Inside the drone's battery, four 18650 cells in a row must be joined at one end and share one heavy cable. Each pack has four such places, so 6,000 a year.

Count from the row's middle: the cells stand at -30, -10, +10 and +30 mm. Their plus caps are 8 mm wide and flat; at other places the minus ends face you. The can's rim round each plus cap is minus and lies only 0.25 mm lower; a fish-paper ring, 17.6 mm across with a 9 mm hole and 0.25 mm thick, is stuck over it. The plastic holder leaves a channel 12.6 mm wide over the row, 1.5 mm deep from the cell ends to an insulating cover, and is 83 mm wide in all. The joint to each cell is a spot weld, and the cable is soldered on 3 mm from the middle. The row carries 30 A without end and 50 A for 10 s. The space is dry, but may see condensation.

Spot welding to a cell's steel can decides the material. Copper carries heat away from the weld; thin mild steel welds easily. Its resistance is acceptable here because the cable sits in the middle. At 30 A the outer cells send 7.5 A over 20 mm and each half then sends 15 A over about 10 mm. In 12 x 0.3 mm of steel that loses about 0.25 W in all.

The strip is 70 mm long and so covers the outer caps with 1 mm to spare. Its 12 mm width fills the channel with 0.3 mm a side, which keeps it straight for welding, and at 0.3 mm thick it lies well below the cover. It overhangs the plus caps by 2 mm a side, so every cell must have its paper ring before the strip goes on: without it the strip can short the cell.

It is laser cut from DC01 sheet, since a flat shape in these numbers needs no die. The corners have 3 mm radii, so they can't cut insulation. The edges are brushed, and nickel plating stops rust and takes solder.

The model, in build123d:

```python
"""End strip."""

from build123d import *

CELL_PITCH = 20
CELL_COLUMNS = 4
STRIP_T = 0.3
STRIP_W = 12
RUNG_W = 8
STRIP_L, STRIP_TAB = (CELL_COLUMNS - 1) * CELL_PITCH + 10, 44.5
rows = 1

with BuildPart() as strip:
    with BuildSketch():
        with GridLocations(1, CELL_PITCH, 1, rows):
            RectangleRounded(STRIP_L, STRIP_W, 3)
        if rows > 1:
            with GridLocations(CELL_PITCH, 1, CELL_COLUMNS - 1, 1):
                Rectangle(RUNG_W, CELL_PITCH)
            with Locations((STRIP_TAB - 7, CELL_PITCH / 2)):
                RectangleRounded(20, 5, 2)
    extrude(amount=STRIP_T)

result = strip.part
```
